- Base plate that closes the force loop of a 5 kN testing machine.
- Datum: ball screw axis; x right, y rearward, mm.
- Bearing housing at the datum: 58 spigot, four M8 on a 76 circle; 5 kN down.
- Lower grip mount at (0, -130): M10 screws at x ±46; 5 kN up.
- Column foot: x ±64, y -43 to +85; M8 screws at (±51, -12) and (±55, 75), 6 mm dowels at (±40, 77); 650 N m.
- Supports, M8: (-85, -142), (325, -142), (-30, 94), (270, 94).
- Gearbox pillars below, M8: (±29, -49), (±29, 66).
- Travel-stop posts, M8: (±30, 31); 8 mm limit rod through (-80, 8).
- Console: M5 at (160, -64), (250, -64), (135, 68), (275, 68); cable opening 146 × 40 at (205, -15).
- Thin cover sheet lies on top, held by M5 studs through the plate at (-80, -95), (320, -95), (-80, 85), (320, 85).
- Bellows plate on top: M3 at (±13, -33). Hole of 20 for the column's cable at (-46, 51).
- Hung below: limit-switch frame, M4 screws from above at (-72, -17), (-72, 33); front cover, M4 at (-99, -166), (339, -166); fan bracket, M4 at (190, 91.5), (230, 91.5); earth stud, M5 at (20, 94); eleven cable-tie mounts, M4.
- Room: x -107 to +347, y up to +113.
- Forces reverse. Indoors. 300 a year.

Stiffness between grip mount and column decides the thickness. The mount pulls 87 mm in front of the column, so 5 kN gives 435 N m. On a strip only as wide as the column, 19.5 mm of steel sees 54 MPa; 10 mm would see 204 MPa, close to yield for S235.

I start from a plasma-cut 20 mm blank and grind both faces, because column, bearing housing and mount all take their squareness from them. The bearing bore and dowel holes are then machined in one set-up, which ties the column to the screw axis.

The M10 mount threads and the M8 threads for bearing housing and pillars go right through. The support screws sink 9 mm into the top, so the cover sheet lies flat. The finished plate is 448 × 280 mm and blackened.

CAD program (CadQuery, mm):

```python
"""Bed. The brief's datum, the ball screw axis, stands at (-120, 50) here; z = 0 is the underside."""

import math
import cadquery as cq

AXIS_X, AXIS_Y = -120, -80  # the load axis
DECK_STUDS = [(x, y) for x in (-200, 200) for y in (-45, 135)]
DECK_STUD_HOLE = 7
BED_T = 19.5
BED_HALF = 224
BED_FRONT = -122
BED_BACK = 158
BED_CORNER = 10
POST_SUNK = 9
POSTS = [(-205, -92), (205, -92), (-150, 144), (150, 144)]
EAR_SCREWS = [(-219, -116), (219, -116)]
PORTS = [(side * x, y) for side in (-1, 1) for x, y in ((51, 38), (55, 125))]
FOOT_DOWELS = [(-40, 127), (40, 127)]
FOOT_DOWEL_SEAT = 5.98
FOOT_DOWEL_HOLE = 9
LOWER_BUFFERS = [(-30, 81), (30, 81)]
STRIP_Y = 17
STRIP_SCREW_X = 13
COLUMN_WAY, COLUMN_WAY_D = (AXIS_X - 46, 101), 20
SCREW_Y = 50
HOUSING_D = 58
HOUSING_BOLTS = 76
PILLARS = [(x, y) for x in (-29, 29) for y in (-49, 66)]
LIMIT_X = -200
LIMIT_Y = 58
LIMIT_D = 8
FRAME_SCREWS = [(8, -25), (8, 25)]
FRAME_SUNK = 6
LIMIT_HOLE = LIMIT_D + 0.2
MOUNT_BOLT_X = 46
CONSOLE_X = 85
STAND_SCREWS = [(-45, -14), (45, -14), (-70, 118), (70, 118)]
BOARD_Y = 56
UNDER_ROW = -21
CABLE_WAY, CABLE_WAY_SIZE, CABLE_WAY_CORNER = (CONSOLE_X, BOARD_Y + UNDER_ROW), (146, 40), 10  # through deck and bed
BED_STUD = (-100, 144)
FAN_X = 90
FAN_Y = 154.5
FAN_BRACKET_SCREWS = [(-20, -13), (20, -13)]
ANCHOR_SCREW = -9.5
BED_TIES = {"column": (-82, 102, 0), "cell": (-40, 102, 0), "limits left": (-175, -2, 270), "limits middle": (-120, -25, 0), "limits right": (0, -25, 0), "signals": (101, -65, 90),
            "fan": (120, 100, 270), "stop": (175, -108, 270), "power": (150, -25, 90), "lights middle": (116, -20, 270), "lights front": (116, -108, 270)}
UP = 1
DOWN = -1
PITCH = {2: 0.4, 3: 0.5, 4: 0.7, 5: 0.8, 6: 1, 8: 1.25, 10: 1.5, 12: 1.75}  # ISO 261
TAPPED = {3: 8, 4: 11, 5: 9, 6: 13, 8: 18, 10: 23}  # usual depth of a blind thread
CLEAR = {3: 3.4, 3.5: 3.9, 4: 4.5, 5: 5.5, 6: 6.6, 8: 9, 10: 11, 12: 13}  # ISO 273
CAP_HEAD = {2: 3.8, 3: 5.5, 4: 7, 5: 8.5, 6: 10, 8: 13, 10: 16, 12: 18}  # ISO 4762


def circle_of(diameter, angles):
    return [(diameter / 2 * math.cos(math.radians(a)), diameter / 2 * math.sin(math.radians(a))) for a in angles]


def shifted(points, x, y=0):
    return [(px + x, py + y) for px, py in points]


def tap(points, thread, z, way):
    """Blind threads, with the core hole three pitches deeper."""
    depth = TAPPED[thread]
    face = cq.Workplane("XY", origin=(0, 0, z)).pushPoints(points)
    core = face.circle((thread - PITCH[thread]) / 2).extrude(-way * (depth + 3 * PITCH[thread]))
    return core.union(cq.Workplane("XY", origin=(0, 0, z)).pushPoints(points).circle(thread / 2).extrude(-way * depth))


MOUNT_BOLTS = [(AXIS_X - MOUNT_BOLT_X, AXIS_Y), (AXIS_X + MOUNT_BOLT_X, AXIS_Y)]
STRIP_SCREWS = [(-STRIP_SCREW_X, STRIP_Y), (STRIP_SCREW_X, STRIP_Y)]
BED_ANCHOR_SCREWS = [(x + ANCHOR_SCREW * math.cos(math.radians(turn)), y + ANCHOR_SCREW * math.sin(math.radians(turn))) for x, y, turn in BED_TIES.values()]
UNDER_BED_SCREWS = EAR_SCREWS + BED_ANCHOR_SCREWS + shifted(FAN_BRACKET_SCREWS, FAN_X, FAN_Y)
CROSS = (0, 90, 180, 270)

cable_way = (
    cq.Workplane("XY")
    .box(*CABLE_WAY_SIZE, BED_T, centered=(True, True, False))
    .edges("|Z").fillet(CABLE_WAY_CORNER)
    .translate((*CABLE_WAY, 0))
)

bed = (
    cq.Workplane("XY")
    .box(2 * BED_HALF, BED_BACK - BED_FRONT, BED_T, centered=False)
    .translate((-BED_HALF, BED_FRONT, 0))
    .edges("|Z and >Y").chamfer(BED_CORNER)
    .faces(">Z").workplane(origin=(0, 0, 0))
    .pushPoints([(AXIS_X, SCREW_Y)]).hole(HOUSING_D)
    .pushPoints(shifted(FOOT_DOWELS, AXIS_X)).hole(FOOT_DOWEL_SEAT, FOOT_DOWEL_HOLE)
    .pushPoints(shifted(PORTS + LOWER_BUFFERS, AXIS_X)).hole(CLEAR[8])
    .pushPoints(shifted(STAND_SCREWS, CONSOLE_X)).hole(CLEAR[5])
    .pushPoints([COLUMN_WAY]).hole(COLUMN_WAY_D)
    .pushPoints(DECK_STUDS).hole(DECK_STUD_HOLE)
    .pushPoints([(LIMIT_X, LIMIT_Y)]).hole(LIMIT_HOLE)
    .pushPoints(MOUNT_BOLTS).hole(10)
    .pushPoints(shifted(PILLARS + circle_of(HOUSING_BOLTS, CROSS), AXIS_X, SCREW_Y)).hole(8)
    .pushPoints(POSTS).cboreHole(CLEAR[8], CAP_HEAD[8] + 2, POST_SUNK)
    .pushPoints(shifted(FRAME_SCREWS, LIMIT_X, LIMIT_Y)).cboreHole(CLEAR[4], CAP_HEAD[4] + 2, FRAME_SUNK)
    .cut(tap(shifted(STRIP_SCREWS, AXIS_X), 3, BED_T, UP))
    .cut(tap(UNDER_BED_SCREWS, 4, 0, DOWN))
    .cut(tap([BED_STUD], 5, 0, DOWN))
    .cut(cable_way)
)

result = bed
```
